On a rail cart's deck, under a cargo frame, lies a shallow bay 39 mm high that needs a lid with closed sides. Datum: the bay's centre, on the deck; x across, y rearward.

- Four posts, 22 mm across and 39 mm high, at (±203, ±197), each with an M5 screw.
- A support bar of the same height, 56 × 20 mm, at (0, 24), with M5 screws 18 mm to either side.
- Four cargo-frame posts, 22 mm across, pass through at (±145, −121) and (±145, 169).
- The next lid begins at y 211.
- The sides mustn't scrape the deck.
- Boots may kick it with 550 N, and gloves brush its edges.
- Two a year.

Top and sides can be one piece of sheet, which saves welding. I use 4 mm 5052-H32, because it takes a tight bend: the inner radius is 4 mm, equal to the sheet.

The top is 430 × 418 mm, so it ends 2 mm short of the next lid. Four skirts fold down and stop 2 mm above the deck. They leave the corners free, where a skirt would run into a post. There the top keeps a round ear of 12 mm radius that lies on the post, and short reliefs beside each ear let the sheet bend without tearing.

The holes for the cargo posts are 24 mm, 1 mm clear all round, so the lid drops over them. Two screws in the middle hold it to the support bar, which keeps a boot from dishing the wide field. Cut edges are broken for gloves.

The part in FreeCAD (millimetres):

```python
"""Stem cover. z = 0 is the underside of its top, 39 above the deck."""

import math
import FreeCAD as App
import Part
from FreeCAD import Vector

COVER_T, COVER_H, COVER_BEND, COVER_POST_D, COVER_SKIRT_GAP, COVER_RELIEF = 4, 43, 4, 24, 2, 4
STEM_COVER = (430, 418, -911)
GRID = 290
GRID_BAR = 22
GRID_PITCH = 438
GRID_Y0 = -887
GRID_CELLS = [(-1, 0), (0, 0), (1, 0), (-1, 1), (1, 1), (-1, 2), (1, 2), (1, 3)]
GRID_CORNERS = [(x * GRID / 2, y * GRID / 2) for x in (-1, 1) for y in (-1, 1)]
GRID_CENTRES = [(i * GRID_PITCH, GRID_Y0 + j * GRID_PITCH) for i, j in GRID_CELLS]
GRID_FEET = [(x + u, y + v) for x, y in GRID_CENTRES for u, v in GRID_CORNERS]
COVER_REST_SCREWS = (-18, 18)
CLEAR = {4: 4.5, 5: 5.5, 6: 6.6, 8: 9, 10: 11, 12: 14}
Z = Vector(0, 0, 1)


def cover_posts(cover):
    length, width, y = cover
    return [(i * (length - COVER_POST_D) / 2, y + j * (width - COVER_POST_D) / 2) for i in (-1, 1) for j in (-1, 1)]


COVER_CORNER = COVER_POST_D + COVER_RELIEF


def over(cover, spots):
    length, width, middle = cover
    return [(x, y) for x, y in spots if abs(x) < length / 2 and abs(y - middle) < width / 2]


def cover_holes(cover):
    """(x, y, diameter) about a cover's middle: its screws, and the grid posts that pass through it."""
    screws = cover_posts(cover) + [(x + u, y) for x, y in over(cover, GRID_CENTRES) for u in COVER_REST_SCREWS]
    return [(x, y - cover[2], d) for d, spots in ((CLEAR[5], screws), (GRID_BAR + 2, over(cover, GRID_FEET))) for x, y in spots]


def skirt(out, half):
    """The bent skirt of the side at x = out, as long as the reliefs at its ends let it be."""
    y = COVER_CORNER - half
    inner, middle = out - bend - COVER_RELIEF, out - bend
    s = math.sqrt(0.5)

    def at(x, z):
        return Vector(x, y, z)

    def arc(a, r, b):
        return Part.Arc(a, at(middle + r * s, COVER_T - bend + r * s), b).toShape()

    def line(a, b):
        return Part.LineSegment(a, b).toShape()

    profile = Part.Wire([
        line(at(inner, 0), at(middle, 0)),
        arc(at(middle, 0), COVER_BEND, at(out - COVER_T, -COVER_BEND)),
        line(at(out - COVER_T, -COVER_BEND), at(out - COVER_T, low)),
        line(at(out - COVER_T, low), at(out, low)),
        line(at(out, low), at(out, COVER_T - bend)),
        arc(at(out, COVER_T - bend), bend, at(middle, COVER_T)),
        line(at(middle, COVER_T), at(inner, COVER_T)),
        line(at(inner, COVER_T), at(inner, 0)),
    ])
    return Part.Face(profile).extrude(Vector(0, -2 * y, 0))


cover = STEM_COVER

length, width, _ = cover
bend, low = COVER_BEND + COVER_T, COVER_T + COVER_SKIRT_GAP - COVER_H

tray = Part.makeBox(length, width, COVER_T, Vector(-length / 2, -width / 2, 0))
uprights = [e for e in tray.Edges if abs(e.CenterOfMass.z - COVER_T / 2) < 1e-6]
tray = tray.makeFillet(COVER_POST_D / 2, uprights)

strips, skirts = [], []
for turn in range(0, 360, 90):
    out, half = (length / 2, width / 2) if turn % 180 == 0 else (width / 2, length / 2)
    strip = Part.makeBox(bend + COVER_RELIEF, 2 * (half - COVER_POST_D), COVER_T,
                         Vector(out - bend - COVER_RELIEF, COVER_POST_D - half, 0))
    strips.append(strip.rotated(Vector(0, 0, 0), Z, turn))
    skirts.append(skirt(out, half).rotated(Vector(0, 0, 0), Z, turn))
tray = tray.cut(strips).multiFuse(skirts).removeSplitter()

holes = [Part.makeCylinder(d / 2, COVER_T + 2, Vector(x, y, -1)) for x, y, d in cover_holes(cover)]
tray = tray.cut(holes)

result = tray
Part.show(result)
```
